Two screw actuators raise a robot's arm by pushing on one cross shaft. Something must keep their eyes from wandering towards each other along it.

- The shaft is steel, 19.95 mm in diameter, and is held in two arm plates whose middles lie 153.5 mm to each side of the centre.
- The actuators' eyes are 20 mm wide and 32 mm across, centred 74 mm to each side. They turn through about 62° on the shaft as the arm moves.
- Each actuator pushes with up to 3 kN, both the same way, so the shaft bows between them.
- The part carries no working load, only side forces from the eyes.
- Outdoors, in rain.
- 30 a year.

The eyes' inner faces are 128 mm apart. A tube 127 mm long leaves half a millimetre at each end, so the eyes swing freely but can't drift.

The bore has to allow for the bowed shaft. Between the eyes the bending moment is 3 kN × 79.5 mm = 239 N·m, which bows a 20 mm steel shaft by about 0.3 mm over the spacer's length. The bore is 20.4 mm, 0.45 mm over the shaft, so the spacer stays loose and isn't bent with it.

Outside it is 25 mm, which gives the eyes a 2.3 mm wide face to rest against and stays well inside their 32 mm.

With no working load, aluminium 6061-T6 is enough, and it doesn't rust. Tube of 25 mm isn't stocked with a 2.3 mm wall, so the part is sawn from 25 × 3 mm tube, bored from both ends to 20.4 mm, faced to length and deburred.

The part in build123d (millimetres):

```python
"""Lift middle spacer."""

from build123d import *

ARM_X = 163.5
PLATE_T = 20
ARM_IN = ARM_X - PLATE_T
LIFT_X = 74
ELBOW_X = 59
EYE_W = 20
BOOM_X = 141


def span(half):
    return -half, half


def outline(*corners):
    """A face through corners (x, y), or (x, y, radius) where they are round."""
    with BuildSketch() as face:
        Polygon(*[c[:2] for c in corners], align=None)
        for c in corners:
            if len(c) > 2 and c[2]:
                fillet(face.vertices().sort_by_distance((c[0], c[1], 0))[0], c[2])
    return face.sketch


def turned(*profile, axis=Axis.Z, mode=Mode.ADD):
    """Revolves corners (radius, place along the axis)."""
    with BuildSketch(Plane.XZ if axis == Axis.Z else Plane.XY) as section:
        add(outline(*profile))
    revolve(section.sketch, axis, mode=mode)


def ring(inside, outside, z0, z1, edge=0):
    a, b = inside / 2, outside / 2
    turned(*([(a, z0), (b - edge, z0), (b, z0 + edge), (b, z1 - edge), (b - edge, z1), (a, z1)] if edge else [(a, z0), (b, z0), (b, z1), (a, z1)]))


SPACERS = {"Lift middle spacer": 2 * LIFT_X - EYE_W - 1, "Lift end spacer": ARM_IN - LIFT_X - EYE_W / 2 - 0.5, "Elbow middle spacer": 2 * ELBOW_X - EYE_W - 1,
           "Elbow end spacer": ARM_IN - ELBOW_X - EYE_W / 2 - 0.5, "Boom end spacer": BOOM_X - PLATE_T - ELBOW_X - EYE_W / 2 - 0.5}  # they keep the actuators' eyes in place
SPACER_D, SPACER_WALL = 25, 2.3
length = SPACERS["Lift middle spacer"]

with BuildPart() as tube:
    ring(SPACER_D - 2 * SPACER_WALL, SPACER_D, *span(length / 2))

result = tube.part
```
